Small arms in a switchgear mechanism are stopped by a rubber ring. This piece holds the ring out in front of a steel plate.

Measured from the plate's front face:
- In two places the arm that strikes lies at 22 to 29 mm, in a third at 23 to 31 mm. One design must serve all three.
- The ring is 22 mm outside, 9.6 mm bore and 11 mm long. It must be replaceable without taking the post out.
- The plate is 5 mm thick with a reamed 12 mm hole. Behind it 3 mm are free.
- Each blow carries 0.5 J sideways. Stopped in 1 mm of rubber, that peaks at about 1,000 N.
- Under a cover, -40 to +40 °C, 10,000 blows.

Needed: 9,000 a year.

The ring has to cover both bands, so I place it at 20 to 31 mm. A turned post, pressed into the plate from the front and riveted over behind it, holds it there with no screw that could shake loose.

From the back: a riveted tail, 15 mm wide and 2 mm high, leaves 1 mm free behind it. Turned 11.9 mm thick and 3.1 mm long, it first leads the post into the hole. A 12.03 mm seat grips the hole. An 18 mm collar, 3 mm thick, stops against the plate's front face. An 11 mm shank runs out to the ring. The ring sits on a 10 mm neck 11 mm long, slightly stretched, between the shank's shoulder and an 11 mm collar. It can be pulled over that collar by hand.

At the shank's root the blow acts on a lever of up to 24 mm: 1,000 x 24 / 131 mm³ = 183 MPa, which the cold-heading steel 23MnB4 carries even soft. Free-cutting steel would turn faster, but it cracks when riveted. Zinc protects the post under the cover.

The seat alone would be too short to hold. The blow lands up to 27 mm in front of the plate and would rock the post in 5 mm of hole: 1,000 x (6 x 27 + 4 x 5) / (12 x 5²) = 607 MPa at the hole's edges, where structural steel yields at about 355. The hole would widen and the post work loose. So the 18 mm collar and the tail grip the plate from both sides. Even if the hole took none of the tilting moment, 1,000 x 29.5 = 29,500 N mm about the plate's middle, half of each rim would carry it, as two forces 9.1 mm apart: 29,500 / 9.1 = 3,200 N, or 100 MPa on the 32 mm² under the tail.

The part in build123d (millimetres), with its tail riveted over:

```python
"""Buffer post. Pressed into its plate up to the wide collar; the soft tail is riveted over behind the plate.

The buffer is stretched over the small collar at the front end.

z runs forward, and the plate's front face lies at z = 85.
"""

import math
from build123d import *

TIGHT = 0.03  # what a pressed seat's diameter has over its hole
PLATE_T = 5
PLATE_GAP = 80
FRONT_W = PLATE_GAP + PLATE_T
POST_RIVET = (15, 2)  # diameter and height of the tail, once riveted; turned 11.9 x 3.1
POST_COLLAR = (18, 3)  # diameter, thickness; it bears on the plate's front face
POST_HEAD = 2  # length of the small collar that keeps the buffer on
RELEASE_W = 107
RELEASE_T = 7
BUFFER_POST = 12
LATCH_BUFFER = (22, 9.6, 11)  # outside, bore, length
LATCH_BUFFER_W = RELEASE_W + (RELEASE_T - LATCH_BUFFER[2]) / 2


def outline(*corners, mode=Mode.ADD):
    """A polygon in the open sketch; a corner (x, y, r) is rounded to r."""
    points, path = [Vector(c[0], c[1]) for c in corners], []
    for k, corner in enumerate(corners):
        here = points[k]
        if len(corner) < 3 or not corner[2]:
            path.append([here])
            continue
        back, on = (points[k - 1] - here).normalized(), (points[(k + 1) % len(points)] - here).normalized()
        half = math.radians(back.get_angle(on)) / 2
        leg, sag = corner[2] / math.tan(half), corner[2] / math.sin(half) - corner[2]
        path.append([here + back * leg, here + (back + on).normalized() * sag, here + on * leg])
    edges = []
    for run, following in zip(path, path[1:] + path[:1]):
        if len(run) == 3:
            edges.append(Edge.make_three_point_arc(*run))
        if (following[0] - run[-1]).length > 1e-6:
            edges.append(Edge.make_line(run[-1], following[0]))
    add(Face(Wire(edges)), mode=mode)


def turned(*corners):
    """A solid of revolution about z, from corners (radius, z) or (radius, z, r)."""
    with BuildPart() as part:
        with BuildSketch(Plane.XZ):
            outline(*corners)
        revolve(axis=Axis.Z)
    return part.part


def stepped(start, *steps, bore=0, edge=0.5, mouth=0):
    """A chamfered shaft along z from start, through steps (diameter, end) or (diameter, end, lead-in); mouth: the bore's lead-in."""
    corners, z = [], start
    for k, (d, end, *lead) in enumerate(steps):
        for at, way in ((z, -1), (end, 1)):
            rise = d - steps[k + way][0] if 0 <= k + way < len(steps) else 0
            long = lead[0] if lead and rise > 0.6 * lead[0] else 0.5 if 0 < rise < 0.15 else 0
            deep = min(0.4 * long, rise / 2)
            corners += [(d / 2, at - way * long), (d / 2 - deep, at)][::way] if long else [(d / 2, at)]
        z = end
    first, last, inner = corners[0][0], corners[-1][0], bore / 2
    lead_ins = [(inner, z - mouth), (inner, start + mouth)] if mouth else []
    return turned((inner + mouth, start), (first - edge, start), (first, start + edge), *corners[1:-1], (last, z - edge), (last - edge, z),
                  (inner + mouth, z), *lead_ins)


d, end = BUFFER_POST, LATCH_BUFFER_W + LATCH_BUFFER[2]

result = stepped(PLATE_GAP - POST_RIVET[1], (POST_RIVET[0], PLATE_GAP), (d + TIGHT, FRONT_W), (POST_COLLAR[0], FRONT_W + POST_COLLAR[1]),
               (d - 1, LATCH_BUFFER_W), (d - 2, end), (d - 1, end + POST_HEAD), edge=0.3)
```
